- Splits one air supply among the five digits of an exercise glove.
- Datum: middle of the housing's front edge, at mid height; x toward the forearm.
- Room inside the housing: a plan of 58 × 29 mm, with a rear bay 7 mm deep, 33 mm wide at the mouth and 17 at its floor, taken in by 1.5 mm all round; 7.3 mm high.
- Four tubes leave the front at y ±7.5 and ±22.5. At the rear the thumb's tube leaves at y 22.5 and the supply enters at y −22.5. All lie at mid height.
- Tubes: soft, 5.5 mm outside, 3.5 mm bore. The housing's wall has round openings of 5.2 mm for them.
- A separate lid, 1.2 mm thick, closes the top.
- Proof pressure 1.1 bar, with vacuum to 0.55 bar. The hose may be tugged sideways with 20 N.
- 20,000 are needed yearly.

All six tubes lie in one plane, and that settles the mould: the part is split at mid height, through the barbs. One slide carries the four front pins and another the two rear ones. It is injection moulded in polycarbonate, which is stiff, welds well and lets a blockage be seen until the black housing is glued shut round it.

The gallery is an open tray 5.8 mm high with walls and floor of 1.2 mm. It leaves 0.4 mm to the housing all round. The floor's longest span is 22.8 mm, from front to rear beside the bay. Taken as a strip, it bears 0.11 × 22.8² / (2 × 1.2²) = 20 MPa at proof pressure, about a third of polycarbonate's strength.

The barbs are 4 mm across with a crest of 4.7 mm, so they stretch the 3.5 mm bore and hold it. Each bore is 1.8 mm, which leaves a thick root: 20 N at the end of a 7 mm barb bends it to about 23 MPa. A 5 mm collar at each root passes through the housing's opening with 0.1 mm round it, so side loads go into the housing too. The weakest place is the 4 mm neck between collar and gallery wall, 10.1 mm from the barb's end: if the housing took nothing, 20 N would bend it to 20 × 10.1 / 6.0 = 34 MPa, just over half of polycarbonate's strength.

The part in CadQuery (millimetres):

```python
"""Distributor. The clear gallery inside the manifold, with its six barbs."""

import math
import cadquery as cq

AIR_D = 1.8
BARB_L, BARB_D, BARB_CREST, BARB_AT = 7, 4, 4.7, 4.5
MANIFOLD_W, MANIFOLD_L, MANIFOLD_T, MANIFOLD_WALL = 58, 29, 10, 1.5
BAY_L, BAY_W, BAY_MOUTH = 22, 17, 33
PORT_PITCH, COLLAR_D, COLLAR_L = 15, 5, 1.2
GALLERY_INSET = 1.9
GALLERY_WALL = 1.2
GALLERY_H = MANIFOLD_T / 2 - MANIFOLD_WALL
FRONT_PORTS = {d: cq.Location((0, (k - 1.5) * PORT_PITCH, 0), (0, 0, 1), 180) for k, d in enumerate(("little", "ring", "middle", "index"))}
PORTS = {**FRONT_PORTS, "thumb": cq.Location((MANIFOLD_L, 1.5 * PORT_PITCH, 0)), "supply": cq.Location((MANIFOLD_L, -1.5 * PORT_PITCH, 0))}


def slope(length, angle):
    return length * math.tan(math.radians(angle))


def spun(points):
    """The solid of a half section (x, r) about X."""
    return cq.Workplane("XY").polyline(points).close().revolve(360, (0, 0, 0), (1, 0, 0))


def barb(start):
    """Half section of a barb for tube of 3.5 to 4 bore."""
    return [(start, BARB_D / 2), (start + BARB_AT, BARB_D / 2), (start + BARB_AT, BARB_CREST / 2), (start + BARB_L, BARB_D / 2), (start + BARB_L, 0)]


def air_bore(inner, outer):
    """A cored passage along X, with draft toward its mouth."""
    return spun([(inner, 0), (inner, AIR_D / 2), (outer, AIR_D / 2 + slope(abs(outer - inner), 0.55)), (outer, 0)])


def manifold_outline(inset, z):
    half = [(0, MANIFOLD_W / 2), (MANIFOLD_L, MANIFOLD_W / 2), (MANIFOLD_L, BAY_MOUTH / 2), (BAY_L, BAY_W / 2)]
    outline = (
        cq.Workplane("XY", origin=(0, 0, z))
        .polyline([(x, -y) for x, y in half] + half[::-1])
        .close()
        .offset2D(-inset, "intersection")
        .val()
    )
    return outline.fillet2D(max(3.5 - inset, 0.8), outline.Vertices())


def manifold_block(inset, z0, z1):
    """The manifold's outline from z0 to z1, narrowing by the draft."""
    outlines = [manifold_outline(inset, z0), manifold_outline(inset + slope(abs(z1 - z0), 1.5), z1)]
    return cq.Workplane(obj=cq.Solid.makeLoft(outlines, True))


floor, rim, inner = GALLERY_WALL - GALLERY_H, GALLERY_H - GALLERY_WALL, GALLERY_INSET + GALLERY_WALL

part = (
    manifold_block(GALLERY_INSET, 0, -GALLERY_H)
    .faces("<Z").edges().fillet(0.5)
    .union(manifold_block(GALLERY_INSET, 0, rim))
)

spigot = spun([(-inner + 0.3, 0), (-inner + 0.3, BARB_D / 2), (-MANIFOLD_WALL, BARB_D / 2), (-MANIFOLD_WALL, COLLAR_D / 2), (COLLAR_L, COLLAR_D / 2), *barb(COLLAR_L)])
passage = air_bore(-inner - 0.5, COLLAR_L + BARB_L)

for port in PORTS.values():
    part = part.union(spigot.val().moved(port))

part = part.cut(manifold_block(inner, rim, floor))
for port in PORTS.values():
    part = part.cut(passage.val().moved(port))

result = part
```
